Each side of a lounger's mesh seat needs a rail that grips the cloth's edge and helps the side tube carry the sitter.

The edge is a bought keder: a 7 mm cord on a 2 mm neck, to be slid in from one end after painting. Caps will close the ends.

Dimensions run forward from the back's hinge. The rail lies against the inner side of a level 25 mm tube. It rests on a crossbar at 418 mm, whose top is 7 mm below the tube's axis. The tube's bend corner is at 1,127 mm, where it turns down 63 degrees; the seat should curve down there too. The back's heel sweeps 27 mm ahead of the hinge.

Keep the mesh at least 5 mm above the tube's crown. The seat test puts 800 N down on each side and pulls each inward with about 1,800 N. Yearly: 40,000, for outdoor use.

A constant groove over the whole length calls for an extrusion, here in 6061. The section is 18 mm wide and 26 mm high. Standing on the crossbar, its top comes 6.5 mm above the tube's crown.

The groove is 11 x 8 mm with a 4 mm mouth, which passes the neck but not the 7 mm cord. The lips are rounded so that they do not cut the cloth. Below it a closed hollow with 1.8 mm walls makes the rail about as stiff as a 25 x 3 tube, so it takes a fair half of the load, and gives the caps something to plug into.

The rail starts 48 mm ahead of the hinge, clear of the back's heel. At the foot it turns down 56 degrees at 110 mm radius, bent in soft T4 with a filler strip that keeps the groove open. It is stitch welded to the tube and aged with the frame.

CAD program (FreeCAD, mm):

```python
"""Seat rail. x runs forward from its rear end, 48 mm ahead of the hinge; y runs up from half its height.

HINGE_Y and SEAT_KNEE_Y count the other way, from a point at the lounger's foot.
"""

import math

import FreeCAD as App
import Part
from FreeCAD import Vector

RAIL_W, RAIL_H, RAIL_TOP_R, RAIL_R, RAIL_BEND = 18, 26, 1.5, 4, 110
RAIL_WALL, GROOVE_W, GROOVE_H, MOUTH = 1.8, 11, 8, 4
SEAT_GAP = 48
SEAT_KNEE_Y, SEAT_NOSE, SEAT_DROOP = 156, 92, 56
HINGE_Y = 1275


def polar(start, length, angle):
    a = math.radians(angle)
    return Vector(start.x + length * math.cos(a), start.y + length * math.sin(a), 0)


GROOVE_MID = RAIL_H / 2 - RAIL_WALL - GROOVE_H / 2
HOLLOW_H = RAIL_H - GROOVE_H - 3 * RAIL_WALL
HOLLOW_MID = RAIL_WALL + (HOLLOW_H - RAIL_H) / 2
seat_knee = Vector(HINGE_Y - SEAT_GAP - SEAT_KNEE_Y, 0, 0)
bend_length = RAIL_BEND * math.tan(math.radians(SEAT_DROOP / 2))  # from the knee to either end of the bend


def rounded_face(half):
    """Face at x = 0 from the square corners (y, z, radius) of its +z half."""
    corners = half + [(y, -z, r) for y, z, r in reversed(half)]
    points = [Vector(0, y, z) for y, z, r in corners]
    arcs = []
    for i, (y, z, r) in enumerate(corners):
        p = points[i]
        back = (points[i - 1] - p).normalize() * r
        ahead = (points[(i + 1) % len(points)] - p).normalize() * r
        middle = p + (back + ahead) * (1 - math.sqrt(0.5))
        arcs.append((p + back, middle, p + ahead))
    edges = []
    for i, (start, middle, end) in enumerate(arcs):
        edges.append(Part.Arc(start, middle, end).toShape())
        edges.append(Part.LineSegment(end, arcs[(i + 1) % len(arcs)][0]).toShape())
    return Part.Face(Part.Wire(edges))


def rail_outline():
    """Outside of the rail; y points to the sling."""
    return [
        (-RAIL_H / 2, RAIL_W / 2, RAIL_R),
        (RAIL_H / 2, RAIL_W / 2, RAIL_TOP_R),
    ]


def grooved_outline():
    return rail_outline() + [
        (RAIL_H / 2, MOUTH / 2, 0.6),  # lips that don't cut the cloth
        (RAIL_H / 2 - RAIL_WALL, MOUTH / 2, 0.6),
        (GROOVE_MID + GROOVE_H / 2, GROOVE_W / 2, 2.5),
        (GROOVE_MID - GROOVE_H / 2, GROOVE_W / 2, 2.5),
    ]


hollow = rounded_face([
    (HOLLOW_MID - HOLLOW_H / 2, RAIL_W / 2 - RAIL_WALL, RAIL_R - RAIL_WALL),
    (HOLLOW_MID + HOLLOW_H / 2, RAIL_W / 2 - RAIL_WALL, RAIL_R - RAIL_WALL),
])
profile = rounded_face(grooved_outline()).cut(hollow).Faces[0]

bend_start = Vector(seat_knee.x - bend_length, 0, 0)
bend_end = polar(seat_knee, bend_length, -SEAT_DROOP)
bend_centre = bend_start - Vector(0, RAIL_BEND, 0)
start_face = profile.translated(bend_start)
end_face = start_face.rotated(bend_centre, Vector(0, 0, 1), -SEAT_DROOP)

seat = profile.extrude(bend_start)
bend = start_face.revolve(bend_centre, Vector(0, 0, -1), SEAT_DROOP)
nose = end_face.extrude(polar(seat_knee, SEAT_NOSE, -SEAT_DROOP) - bend_end)

result = seat.multiFuse([bend, nose]).removeSplitter()
Part.show(result)
```
